Deck under a wafer slot; spindle, motor and sensors hang below. Datum: body's front left corner, z from the deck's underside; top at z 9.

- Supports, M4: (9.5,134) (9.5,242) (115,206) (25,28) (89,28); 4 mm dowel (143,67).
- Spindle at (57,195): pilot 45.95 across, 4 high; four M4 at radius 27.5, 45 degrees to x; a 26 mm hub turns through. 100 N acts 24 mm off axis.
- Motor posts, M4: 28 x 58 grid centred 61.7 from the spindle at -35 degrees, one more at 102.2.
- Sensor board: M3 studs, 5 long, (44.5,32) (69.5,32) (69.5,108) (44.5,108). Sensors along x 57, 6 below, may see only an 8 mm slot, 32 up.
- Window 14 x 90 x 1.1 at (57,70).
- Neck cover x 13.5 to 100.5, back to y 22, bowing 0.4.
- Covers: inner faces x 2, 152 (from y 83 on; ahead of it the deck runs out to the skin, x 154), y 252, rear M3 x 36, 118, z 4.5. Front y 0, corner cut 55 degrees from (108,0), bare.
- Flush top, light. 300 yearly.

The spindle's squareness and the light path both depend on this piece. I mill it from 6061, cutting the spindle's seat and holes from the underside in one set-up, then paint only its top and bare edges. The underside, all holes and the window's seat are masked: a coat of 0.05 mm on the recess's wall would take 0.1 mm off its diameter, twice the pilot's play.

A 46 mm recess, 6 mm deep, takes the pilot with 0.05 mm of play. The 3 mm left above has a 27 mm hole, so the 26 mm hub turns in a narrow gap of 0.5 mm.

The window sits in a 1.2 mm seat, just below the surface. Under it I cut a slit 2.5 mm wide and 82 long, not a broad opening. From 6 mm below, a sensor sees about 7 mm of width at the slot's height, inside its 8 mm.

All M4 screws are countersunk, so nothing stands up in the wafer's way. Pockets from below, 6.5 mm deep, save weight and leave 2.5 mm of skin. The notch round the neck cover has 0.8 mm of gap, twice what the cover can bow.

CAD program (CadQuery, mm):

```python
"""Deck."""

import math
import cadquery as cq

WIDTH, LENGTH = 154, 254
FRONT, CUT_ANGLE = 108, 55  # width of the end face, and the angle of the cut corner to it
SHEET, BEND_R, PANEL_BEND_R = 2, 2, 5  # the body's covers, and their inside bend radii
AXIS_X, AXIS_Y = 57, 195  # the chuck, on the neck's centre line
DECK_T = 9
PITCH = {2: 0.4, 3: 0.5, 4: 0.7, 5: 0.8, 6: 1}
CORE = {2: 1.6, 3: 2.5, 4: 3.3, 5: 4.2, 6: 5}  # tap drills
CLEAR = {2: 2.4, 3: 3.4, 4: 4.5, 5: 5.5, 6: 6.6}
FLAT_HEAD = {3: (6.72, 2), 4: (8.96, 2.5)}  # ISO 10642: head, key
EDGE_TAP = 7  # thread depth for the cover screws
DOWEL_D = 4
DOWEL_HOLE = 5.5
DOWEL_FREE = 4.05
STUD_TAP = 5.8
LEAD_IN = 0.5


def polar(radius, angle, about=(0, 0)):
    return about[0] + radius * math.cos(math.radians(angle)), about[1] + radius * math.sin(math.radians(angle))


def plan(inset, front_r, back_r, width=WIDTH, play=0):
    """The five corners (x, y, radius) of the body's plan, set in from its skin; the end face and the cut corner lie further in by the play."""
    fore = inset + play
    front = FRONT - fore * math.tan(math.radians(CUT_ANGLE / 2))
    side = fore + (width - inset - front) * math.tan(math.radians(CUT_ANGLE))
    return [(inset, fore, front_r), (front, fore, front_r), (width - inset, side, front_r), (width - inset, LENGTH - inset, back_r), (inset, LENGTH - inset, back_r)]


def rectangle(x0, y0, x1, y1, r):
    return [(x0, y0, r), (x1, y0, r), (x1, y1, r), (x0, y1, r)]


def grid(x, y, dx, dy):
    return [(x - dx, y - dy), (x + dx, y - dy), (x + dx, y + dy), (x - dx, y + dy)]


FLOOR_PLAY = 0.8  # sets back the front of the floor plate; the deck shares only that plate's two rear corners
FLOOR_OUTLINE = plan(SHEET, PANEL_BEND_R + 0.5, BEND_R + 0.5, play=FLOOR_PLAY)
NECK_W, NECK_DEPTH, NECK_R = 83, 18, 3  # the inside of the neck's cover
NECK_X0, NECK_X1, NECK_BACK = AXIS_X - NECK_W / 2, AXIS_X + NECK_W / 2, SHEET + NECK_DEPTH
SHOULDER_SCREWS = [(AXIS_X - 32, 28), (AXIS_X + 32, 28)]
CORNER_SCREW = (143, 67)
POSTS = [(9.5, 134), (9.5, 242), (115, 206)]
RIGHT_RETURN = 82.5
NOTCH_GAP = 0.8
BACK_SCREW_X = 36


def neck_notch(y):
    """Four corners that lead an outline round the neck cover."""
    x0, x1, back, r = NECK_X0 - SHEET - NOTCH_GAP, NECK_X1 + SHEET + NOTCH_GAP, NECK_BACK + SHEET + NOTCH_GAP, NECK_R + SHEET + NOTCH_GAP
    return [(x0, y, 0), (x0, back, r), (x1, back, r), (x1, y, 0)]


WAFER_RADII = (150, 100)
OPTIC_Y = AXIS_Y - sum(WAFER_RADII) / 2
LIGHT_L, SLIT_W = 82, 2.5  # through the narrow slit the sensors see the dark slot above, and not the lit surface beside it
GLASS_W = 14
GLASS_L = 90
GLASS_R = 3.3
GLASS_PLAY = 0.2
GLASS_SEAT = rectangle(AXIS_X - GLASS_W / 2 - GLASS_PLAY, OPTIC_Y - GLASS_L / 2 - GLASS_PLAY, AXIS_X + GLASS_W / 2 + GLASS_PLAY, OPTIC_Y + GLASS_L / 2 + GLASS_PLAY, GLASS_R + GLASS_PLAY)
GLASS_DEPTH = 1.2
HUB_D = 26
PILOT_D = 46
PILOT_SEAT = 6
HOUSING_SCREWS = [polar(27.5, 45 + 90 * k) for k in range(4)]
LABYRINTH = 0.5
DRIVE_ANGLE = -35
CENTRES = 61.7
MOTOR_SLOTS = grid(0, 0, 14, 29)
PULL_POST_U = 40.5


def on_drive(u, v):
    return polar(v, DRIVE_ANGLE + 90, polar(u, DRIVE_ANGLE, (AXIS_X, AXIS_Y)))


MOTOR_POSTS, PULL_POST = [on_drive(CENTRES + u, v) for u, v in MOTOR_SLOTS], on_drive(CENTRES + PULL_POST_U, 0)
SKIN = plan(0, 2, 2)
DECK_OUTLINE = [(SHEET, 0, 0), *neck_notch(0), SKIN[1], SKIN[2], (WIDTH, RIGHT_RETURN - 3.5, 0), (WIDTH - SHEET, RIGHT_RETURN - 0.5, 4.5), *FLOOR_OUTLINE[3:]]
DECK_EDGE_R = 1.5
DECK_SCREWS = [*POSTS, *SHOULDER_SCREWS, *MOTOR_POSTS, PULL_POST, *[(AXIS_X + x, AXIS_Y + y) for x, y in HOUSING_SCREWS]]
DECK_POCKETS = [rectangle(16, 36, 38, 158, 7), [(77, 36, 7), (116, 36, 7), (130, 56, 7), (130, 118, 7), (77, 118, 7)], rectangle(124, 186, 146, 240, 7), [(*on_drive(CENTRES + u, v), 7) for u, v in grid(0, 0, 22, 21)], rectangle(44, 120, 72, 158, 7)]
DECK_POCKET_DEPTH = 6.5
SENSOR_HOLES = grid(0, 0, 12.5, 38)


def shifted(points, at):
    return [(x + at[0], y + at[1]) for x, y in points]


SENSOR_STANDOFFS = shifted(SENSOR_HOLES, (AXIS_X, OPTIC_Y))
DECK_EDGE_HOLES = [(BACK_SCREW_X, DECK_T / 2), (WIDTH - BACK_SCREW_X, DECK_T / 2)]
BOTTOM = cq.Workplane("XY")
TOP = cq.Workplane("XY", origin=(0, 0, DECK_T))
BACK = cq.Workplane("XZ", origin=(0, LENGTH - SHEET, 0))


def outline(corners):
    """A sketch through corners (x, y, radius)."""
    sketch = cq.Sketch().polygon([c[:2] for c in [*corners, corners[0]]])
    for x, y, r in corners:
        if r:
            sketch = sketch.reset().vertices(cq.selectors.NearestToPointSelector((x, y, 0))).fillet(r)
    return sketch.reset()


def slab(corners, z0, z1):
    return cq.Workplane("XY", origin=(0, 0, z0)).placeSketch(outline(corners)).extrude(z1 - z0)


def drill(part, plane, points, d, depth):
    return part.copyWorkplane(plane).pushPoints(points).circle(d / 2).cutBlind(depth)


def tap(part, plane, points, size, depth):
    """A blind thread, and its tap drill two pitches deeper."""
    part = drill(part, plane, points, size, depth)
    return drill(part, plane, points, CORE[size], depth + 2 * PITCH[size])


def seat(part, x, y, d, depth):
    """A round seat in the underside, with its lead-in."""
    part = drill(part, BOTTOM, [(x, y)], d, depth)
    return part.cut(cq.Workplane(obj=cq.Solid.makeCone(d / 2 + LEAD_IN, d / 2, LEAD_IN, cq.Vector(x, y, 0), cq.Vector(0, 0, 1))))


def dowel_holes(part, plane, points, d):
    part = drill(part, plane, points, d, DOWEL_HOLE)
    return drill(part, plane, points, DOWEL_D - 0.2, DOWEL_HOLE + 0.6)


def on_rim(e):
    c = e.Center()
    return c.y < 0.01 or (c.x > FRONT - 2 and c.y < RIGHT_RETURN - 4)


deck = slab(DECK_OUTLINE, 0, DECK_T)
deck = deck.faces(">Z").edges().filter(on_rim).fillet(DECK_EDGE_R)
for pocket in DECK_POCKETS:
    deck = deck.cut(slab(pocket, 0, DECK_POCKET_DEPTH))
deck = seat(deck, AXIS_X, AXIS_Y, PILOT_D, PILOT_SEAT)
deck = drill(deck, BOTTOM, [(AXIS_X, AXIS_Y)], HUB_D + 2 * LABYRINTH, DECK_T)
deck = deck.copyWorkplane(BOTTOM).pushPoints([(AXIS_X, OPTIC_Y)]).slot2D(LIGHT_L, SLIT_W, 90).cutBlind(DECK_T)
deck = deck.cut(slab(GLASS_SEAT, DECK_T - GLASS_DEPTH, DECK_T))
deck = deck.copyWorkplane(TOP).pushPoints(DECK_SCREWS).cskHole(CLEAR[4], FLAT_HEAD[4][0], 90)
deck = dowel_holes(deck, BOTTOM, [CORNER_SCREW], DOWEL_FREE)
deck = tap(deck, BOTTOM, SENSOR_STANDOFFS, 3, STUD_TAP)
deck = tap(deck, BACK, DECK_EDGE_HOLES, 3, EDGE_TAP)

result = deck
```
